- Catches a lifting carriage of 750 kg on a toothed rack if its ropes go slack. 24 a year.
- Datum: its pivot, a 25 mm pin between two lugs 26 mm apart; x toward the column, y up.
- Rack: 15 mm thick, level tooth faces, tips at x 30 and roots at x 40, one tooth every 20 mm.
- Ropes pull up with 7.2 kN at x -20, y 80, through a balance beam 20 mm thick. The beam rocks by 8 degrees on a 12 mm cross pin along x, and is 30 mm deep below that pin.
- With the ropes taut, the pawl rests against an upright block face at x -30, from y -85 to -25. A spring there pushes it toward the rack.
- It must stay clear of the rack in normal lifting, for years, then work once.

Rope pull 20 mm behind the pivot holds the pawl back on its block; without it the spring swings the pawl in. So one plate has a fork above the pivot and a nose below.

The nose stands at x 25, 5 mm off the tooth tips. A swing of 12.5 degrees carries it to the roots, over the full 10 mm of tooth. Its underside slopes by 12.3 degrees, so after that swing it lies flat on the tooth. The load then presses on 10 x 15 mm with about 49 MPa before shock, and also draws the nose further in.

The fork's slot is 21 mm wide and its floor lies 35 mm below the cross pin, which clears the rocking beam. Each prong is 19 mm wide.

I laser-cut it from 25 mm 42CrMo4 and grind both sides to 24, for 2 mm of play between the lugs. The nose is induction hardened and the pivot bore ground.

The model, in CadQuery:

```python
"""Pawl. The ropes pull its heel on to the butt; when they slacken, the spring throws its nose into the safety rack. Its fork holds the balance beam."""

import math
import cadquery as cq

GRIND = 0.5
SHEAVE_PITCH_D = 210
PIN_D = 25
SADDLE_Y = -220
PAWL_Y = -190
PAWL_PLATE = 25
PAWL_BOSS_R = 23
PAWL_T = PAWL_PLATE - 2 * GRIND  # ground on both sides, it has 2 of play between its welded lugs
PAWL_NOSE, PAWL_NECK, PAWL_HEEL = (25, -72), (11, -50), (SADDLE_Y - PAWL_Y, -60)  # from the pivot
BALANCE_AT = (-SHEAVE_PITCH_D - PAWL_Y, 80)
FORK_GAP = 21
PRONG_W = 19
PRONG_OVER = 22
PRONG_UNDER = 35
PIVOT_HOLE = 12.1


def polar(radius, angle):
    return radius * math.cos(math.radians(angle)), radius * math.sin(math.radians(angle))


(x, y), half = BALANCE_AT, FORK_GAP / 2 + PRONG_W
root = y - PRONG_UNDER

pawl = (
    cq.Workplane("XY")
    .moveTo(*PAWL_HEEL)
    .lineTo(*PAWL_NOSE)
    .lineTo(*PAWL_NECK)
    .lineTo(*polar(PAWL_BOSS_R, -15))
    .threePointArc((PAWL_BOSS_R, 0), polar(PAWL_BOSS_R, 20))
    .lineTo(x + half, root)
    .lineTo(x + half, y + PRONG_OVER)
    .lineTo(x - half, y + PRONG_OVER)
    .lineTo(x - half, root - PRONG_W)
    .lineTo(PAWL_HEEL[0], 0)
    .close()
    .moveTo(0, 0)
    .circle(PIN_D / 2)
    .extrude(PAWL_T)
)

fork = (
    cq.Workplane("XY", origin=(x, root, 0))
    .box(FORK_GAP, y, PAWL_T, centered=(True, False, False))
    .edges("|Z")
    .fillet(4)
)
pivot = (
    cq.Workplane("YZ", origin=(x - half, y, PAWL_T / 2))
    .circle(PIVOT_HOLE / 2)
    .extrude(2 * half)
)

result = pawl.cut(fork).cut(pivot)
```
